Design the fixed fin of a 3.5 m span drone; it also carries the tailplane and the rudder. With the rudder it needs at least 0.07 m² of side area. Datum: top of the stub on the tail cone, and the axis of a 10 mm upright tube that rises 209 mm from it.
- Stub: from 123 ahead to 127 aft, 25 mm wide, bonded joint.
- Tailplane tube, 10 mm, crosses at 14 up, 18 aft. At the same height: a locking tongue 12 x 4 mm, 71 aft, and on each side a socket 16 x 10 x 7 mm, 46 aft, its face 22 from the middle.
- Rudder hinge, 2.6 mm right of the middle: from 28 up, 122 aft to 287 up, 140 aft; ±25°; wire 1.5 mm, pushed in from below through the stub.
- Rudder servo 35 x 30 x 10 mm, hub 85 mm along the hinge, 60 ahead of it, under a screwed cover.
- Leads rise between 48 and 14 ahead.
- Side load 34 N, 140 up.
- Outdoors, 60 a year.

Tubes, tongue, sockets, servo and hinge all meet in a body 25 mm thick. Made of skins and ribs, it would need a dozen fittings. As one hollow piece of sintered PA12, the seats come with the wall.

The tube takes the bending: 34 N x 140 mm = 4.8 N m, or 82 MPa in a 10 x 8 mm carbon tube. So the wall can be 0.85 mm, with 0.9 mm ribs at 49, 139 and 203 mm above the stub. The fin rises 323 mm and gives 0.074 m² with the rudder. From 265 mm up it is solid.

Local blocks surround the crossing tube, the tongue's slot, the sockets and the servo's bay. Knuckles for the rudder stand out of the rear wall.

At the foot, 0.6 mm is left for glue. A land 8 mm wide reaches down to 0.1 mm from the stub, so that the glue's thickness is set by the piece and not by the hand that presses it.

The part in CadQuery (millimetres):

```python
"""Fin. x runs up, y aft and z to the right, so the right skin is the "upper" one; the brief's datum lies at x = 331, y = 914, z = 0."""

import math
import cadquery as cq

SMALL_PILOT = 1.7
SPAN = 3500
TRAILING_T = 1.1
TAIL_Z = 345
FIN_FOOT = 331
FIN_HEEL = 1041
FIN_BOND, FIN_LAND = 0.6, (815, 975, -4, 4)  # glue under the fin, and the land that sets its thickness
FIN = ((288, 772, 1078, 0, 24), (315, 787, 1081, 0, 25), (344, 796, 1084, 0, 25), (407, 822, 1091, 0, 24), (486, 854, 1100, 0, 22),
       (555, 886, 1108, 0, 19), (596, 910, 1112, 0, 17), (626, 940, 1116, 0, 14), (645, 977, 1118, 0, 9), (654, 1025, 1119, 0, 3))
FIN_WALL = 0.85
TUBE_D = 10
TAIL_SPAR_Y = 932
FIN_SPAR_Y = 914
FIN_SPAR_Z = (266, 540)
BOND, FIT = 0.1, 0.3  # play across a bonded or plugged seat: machined, and printed or cut by laser
RIB_T = 0.9
END_RIB_T = 2
TAIL_CABLE_Y, FIN_CABLE_Y, FIN_SOLID_Z = 960, (866, 900), 596
TAIL_PLUG, TAIL_PLUG_X = (16, 10, 7), 22  # the elevator servo's blind-mate pair
TAIL_RIB_HOLES = ((850, 900), (950, 1015))
TONGUE_L, TONGUE_W, TONGUE_T = 60, 12, 4
TONGUE_SEAT = 4.5
TAIL_TONGUE_Y = 985
RUDDER_ENDS, RUDDER_HINGE_Y, RUDDER_KNUCKLES = (359, 618), (1036, 1054), (14, 140)
RUDDER_SERVO_X, RUDDER_WIRE_LEAD = 85, 80
HINGE_D, HINGE_PLAY, HINGE_DEPTH = 1.5, 0.3, 2.6
HINGE_TAIL, KNUCKLE_R, KNUCKLE_W = 7, 2.0, 8
HINGE_SEAT = 2.2
FLAP_NOSE = 2.1
FLAP_GAP = 1.3
FLAP_END_GAP = 0.8
SERVO_H, SERVO_L, SERVO_T = 30, 35, 10
SERVO_SHAFT_Y, SERVO_HUB = 9, 4
LINK_L = 60
SERVO_COVER = (-43, 11, -17, 34)
SERVO_COVER_SUNK = 1.4
SERVO_COVER_HOLES = [(x, y) for x in (SERVO_COVER[0] + 4, SERVO_COVER[1] - 4) for y in (SERVO_COVER[2] + 4, SERVO_COVER[3] - 4)]


def box(x0, x1, y0, y1, z0, z1):
    return cq.Workplane("XY", origin=(x0, y0, z0)).box(x1 - x0, y1 - y0, z1 - z0, centered=False)


def posts(d, z0, z1, points):
    return cq.Workplane("XY", origin=(0, 0, z0)).pushPoints(points).circle(d / 2).extrude(z1 - z0)


def across(d, x0, x1, y=0, z=0):
    return cq.Workplane("YZ", origin=(x0, y, z)).circle(d / 2).extrude(x1 - x0)


def slab_x(x0, x1):
    return box(x0, x1, -2000, 2000, -1000, 1000)


def placed(at, part):
    return cq.Workplane(obj=part.val().moved(at))


def solve(f, low, high):
    """Where f, which changes its sign once between low and high, is zero."""
    rising = f(high) > f(low)
    for _ in range(40):
        middle = (low + high) / 2
        low, high = (low, middle) if (f(middle) > 0) == rising else (middle, high)
    return low


def blend(rows, at, knots):
    """The row at a station, on curves that pass through the given rows and never overshoot them."""
    k = max([0] + [i for i in range(len(rows) - 1) if knots[i] <= at])
    rate = lambda i: [(b - a) / (knots[i + 1] - knots[i]) for a, b in zip(rows[i], rows[i + 1])]
    slope = lambda i: [2 * p * q / (p + q) if p * q > 0 else 0 for p, q in zip(rate(max(i - 1, 0)), rate(min(i, len(rows) - 2)))]
    h = knots[k + 1] - knots[k]
    t = (at - knots[k]) / h
    return [(1 + 2 * t) * (1 - t) ** 2 * a + t * (1 - t) ** 2 * h * p + t * t * (3 - 2 * t) * b + t * t * (t - 1) * h * q
            for a, b, p, q in zip(rows[k], rows[k + 1], slope(k), slope(k + 1))]


def steps(a, b, count):
    return [a + (b - a) * k / count for k in range(count + 1)]


def spline(points):
    return cq.Edge.makeSpline([cq.Vector(*p) for p in points], parameters=list(range(len(points))))


def line(a, b):
    return cq.Edge.makeLine(cq.Vector(*a), cq.Vector(*b))


def half_thickness(u):
    """Of a four-digit NACA section that is 1 thick, at the share u of its chord."""
    return 5 * (0.2969 * u ** 0.5 - 0.126 * u - 0.3516 * u ** 2 + 0.2843 * u ** 3 - 0.1036 * u ** 4)


def foil_height(row, u, side, wall=0):
    """The upper (1) or lower (-1) skin at the share u of the chord, or the inside of a wall."""
    _, nose, tail, z, thick = row
    half = lambda v: thick * half_thickness(v) + TRAILING_T / 2 * v
    inset = wall * math.hypot(1, (half(u + 0.001) - half(u)) / (0.001 * (tail - nose))) if wall else 0
    return z + side * (half(u) - inset)


def foil_row(foil, x):
    knots = foil_knots(foil)
    return blend(foil, solve(lambda s: blend(foil, s, knots)[0] - x, -20, knots[-1] + 20), knots)


def foil_knots(foil):
    knots = [0]
    for a, b in zip(foil, foil[1:]):
        knots.append(knots[-1] + math.hypot(b[0] - a[0], b[1] - a[1]))
    return knots


def foil_point(foil, x, y, side):
    row = foil_row(foil, x)
    return cq.Vector(x, y, foil_height(row, (y - row[1]) / (row[2] - row[1]), side))


def foil_section(row, wall=0):
    x, nose, tail = row[:3]
    point = lambda u, side: (x, nose + u * (tail - nose), foil_height(row, u, side, wall))
    shares = [1 - math.cos(a) for a in steps(0, math.pi / 2, 10)]
    if not wall:
        points = [point(u, 1) for u in shares[::-1]] + [point(u, -1) for u in shares[1:]]
        return cq.Wire.assembleEdges([spline(points), line(points[-1], points[0])])
    first = 3.5 * wall / (tail - nose)
    last = solve(lambda u: foil_height(row, u, 1, wall) - foil_height(row, u, -1, wall) - 1.5, 0.3, 1)
    upper, lower = ([point(first + u * (last - first), side) for u in shares] for side in (1, -1))
    return cq.Wire.assembleEdges([spline(upper), line(upper[-1], lower[-1]), spline(lower[::-1]), line(lower[0], upper[0])])


def foil_body(foil, wall=0):
    """A wing, fin or tailplane along x; with a wall, the room inside it."""
    knots = foil_knots(foil)
    rows = [blend(foil, s, knots) for s in steps(0, knots[-1], 14)]
    return cq.Solid.makeLoft([foil_section(row, wall) for row in rows if not wall or row[4] > 14])


def hinge():
    """The hinge's frame (x along the wire, y aft and parallel to the servo's cover), the flap's length, and the servo's frame."""
    start, end = (foil_point(FIN, x, y, 1) - cq.Vector(0, 0, HINGE_DEPTH) for x, y in zip(RUDDER_ENDS, RUDDER_HINGE_Y))
    wire = (end - start).normalized()
    middle = start + wire * (RUDDER_SERVO_X + (SERVO_COVER[0] + SERVO_COVER[1]) / 2)
    skin = lambda dy: foil_point(FIN, middle.x, middle.y - LINK_L + (SERVO_COVER[2] + SERVO_COVER[3]) / 2 + dy, -1)
    frame = cq.Plane(origin=start, xDir=wire, normal=wire.cross(skin(20) - skin(-20)))
    z = frame.toLocalCoords(skin(0)).z + SERVO_COVER_SUNK + SERVO_T / 2
    at = cq.Location(frame)
    return at, (end - start).Length, at * cq.Location(cq.Vector(RUDDER_SERVO_X, -math.sqrt(LINK_L ** 2 - z ** 2), z))


def rib(foil, x, holes, thickness=RIB_T):
    """A rib from x outward, with a slot for each (from y, to y) that fits in the section."""
    _, nose, tail, z, _ = foil_row(foil, x)
    plate = cq.Workplane("YZ", origin=(x, (nose + tail) / 2, z)).rect(tail - nose + 40, 100).extrude(thickness)
    for y0, y1 in holes:
        y0, y1 = max(y0, nose + 16), min(y1, tail - 0.3 * (tail - nose))
        if y1 <= y0 + 18:
            continue
        top, bottom = (min(foil_point(foil, x, y, side).z * side for y in (y0 + 4, y1 - 4)) * side for side in (1, -1))
        if top - bottom > 11:
            plate = plate.cut(
                cq.Workplane("YZ", origin=(x, (y0 + y1) / 2, (top + bottom) / 2))
                .slot2D(y1 - y0, min(top - bottom - 6, y1 - y0 - 2))
                .extrude(thickness)
            )
    return plate


def flap_blocks():
    """What stays solid in the fixed part: the wall ahead of the flap, the wire's seats and the servo's bay."""
    at, length, servo = hinge()
    x0, x1, y0, y1 = SERVO_COVER
    floor = -SERVO_T / 2
    bay = [box(x0 - 2, x1 + 2, y0 - 2, y1 + 2, -20, floor + 1.2),
           box(-SERVO_HUB - SERVO_H - 1.3, SERVO_HUB + 1.3, -SERVO_SHAFT_Y - 5.3, SERVO_L - SERVO_SHAFT_Y + 5.3, -20, -floor + 1.6),
           *(posts(6, -20, floor + 8, [p]) for p in SERVO_COVER_HOLES)]
    return [placed(at, box(-FLAP_END_GAP - 1.5, length + FLAP_END_GAP + 1.5, -FLAP_NOSE - FLAP_GAP - 1.2, 200, -40, 40)),
            placed(at, across(6, -RUDDER_WIRE_LEAD - 3, length + HINGE_TAIL + 3)),
            *(placed(servo, b) for b in bay)]


def flap_recess():
    """What is cut from the fixed part: the flap's room between the knuckles, the wire's bore and the servo's pocket."""
    at, length, servo = hinge()
    x0, x1, y0, y1 = SERVO_COVER
    floor, front = -SERVO_T / 2, -FLAP_NOSE - FLAP_GAP
    wire_length = math.floor(RUDDER_WIRE_LEAD + length + HINGE_TAIL)
    room = box(-FLAP_END_GAP, length + FLAP_END_GAP, front, 200, -40, 40)
    bore = across(HINGE_D + FIT, -RUDDER_WIRE_LEAD - 5, wire_length - RUDDER_WIRE_LEAD + HINGE_PLAY)
    for x in RUDDER_KNUCKLES:
        knuckle = across(2 * KNUCKLE_R, x - KNUCKLE_W / 2, x + KNUCKLE_W / 2).union(
            box(x - KNUCKLE_W / 2, x + KNUCKLE_W / 2, front - 1, -0.6, -KNUCKLE_R + 0.2, KNUCKLE_R - 0.2))
        room = room.cut(knuckle)
        bore = bore.union(across(HINGE_SEAT, x - KNUCKLE_W, x + KNUCKLE_W))
    pocket = (
        cq.Workplane("XY", origin=((x0 + x1) / 2, (y0 + y1) / 2, floor))
        .rect(x1 - x0 + 0.6, y1 - y0 + 0.6)
        .extrude(-10)
        .edges("|Z")
        .fillet(4.3)
        .union(box(-SERVO_HUB - SERVO_H - FIT / 2, FIT / 2 - SERVO_HUB, -SERVO_SHAFT_Y - FIT / 2, SERVO_L - SERVO_SHAFT_Y + FIT / 2,
                   floor, -floor))
        .union(box(-14.2, -11.8, -SERVO_SHAFT_Y - 4.2, SERVO_L - SERVO_SHAFT_Y + 4.2, floor, -floor))
        .union(box(-SERVO_HUB, SERVO_HUB, -8.5, 8.5, floor, -floor + 0.4))
        .union(across(5, -SERVO_HUB - SERVO_H - 4, -SERVO_HUB - SERVO_H, 8, 0.5))
        .union(posts(SMALL_PILOT, floor, floor + 6.6, SERVO_COVER_HOLES))
    )
    return [placed(at, room), placed(at, bore), placed(servo, pocket)]


def foil_shell(foil, wall, zone, solid, holes):
    """The part of a wing, fin or tailplane in a zone, hollow but for what is listed as solid."""
    room = foil_body(foil, wall).cut(*(block.val() for block in solid)).clean()
    shell = cq.Workplane(obj=foil_body(foil)).intersect(zone).cut(cq.Workplane(obj=room))
    for hole in holes:
        shell = shell.cut(hole)
    return shell


def tail_plug_room(grown, x0, x1):
    _, width, height = TAIL_PLUG
    return box(x0, x1, TAIL_CABLE_Y - (width + grown) / 2, TAIL_CABLE_Y + (width + grown) / 2, -(height + grown) / 2, (height + grown) / 2)


# the tailplane's frame, seen from the fin
tail = cq.Location(cq.Plane(origin=(TAIL_Z, 0, 0), xDir=(0, 0, -1), normal=(1, 0, 0)))
seat = TAIL_PLUG_X - TAIL_PLUG[0]
tongue_block = box(-TONGUE_L / 2 - 2, TONGUE_L / 2 + 2, TAIL_TONGUE_Y - TONGUE_W / 2 - 1.5, TAIL_TONGUE_Y + TONGUE_W / 2 + 1.5,
                   -TONGUE_SEAT + 1, TONGUE_T / 2 + 1.6)
tongue_slot = box(-(TONGUE_L + 1) / 2, (TONGUE_L + 1) / 2, TAIL_TONGUE_Y - (TONGUE_W + FIT) / 2, TAIL_TONGUE_Y + (TONGUE_W + FIT) / 2,
                  -TONGUE_T / 2, TONGUE_T / 2 + FIT)

solid = [slab_x(0, FIN_FOOT + END_RIB_T), *(rib(FIN, x, TAIL_RIB_HOLES) for x in (380, 470, FIN_SPAR_Z[1] - 6)), *flap_blocks(),
         placed(tail, across(TUBE_D + 4, -20, 20, TAIL_SPAR_Y)), placed(tail, tongue_block),
         box(0, RUDDER_ENDS[0], FIN_HEEL - 2, 1200, -30, 30),
         slab_x(FIN_SOLID_Z, SPAN),
         placed(tail, tail_plug_room(3, seat - 1.2, 20)), placed(tail, tail_plug_room(3, -20, 1.2 - seat))]
holes = [across(TUBE_D + FIT, 0, FIN_SPAR_Z[1] + 1, FIN_SPAR_Y), placed(tail, across(TUBE_D + FIT, -20, 20, TAIL_SPAR_Y)),
         placed(tail, tail_plug_room(FIT, seat, 20)), placed(tail, tail_plug_room(FIT, -20, -seat)),
         placed(tail, tail_plug_room(-1.6, -20, 20)),
         placed(tail, tongue_slot),
         box(FIN_FOOT - 1, FIN_FOOT + 5, *FIN_CABLE_Y, -6, 6), box(0, RUDDER_ENDS[0], FIN_HEEL, 1200, -30, 30), *flap_recess()]

zone = slab_x(FIN_FOOT + FIN_BOND, SPAN).union(box(FIN_FOOT + BOND, SPAN, *FIN_LAND))
result = foil_shell(FIN, FIN_WALL, zone, solid, holes)
```
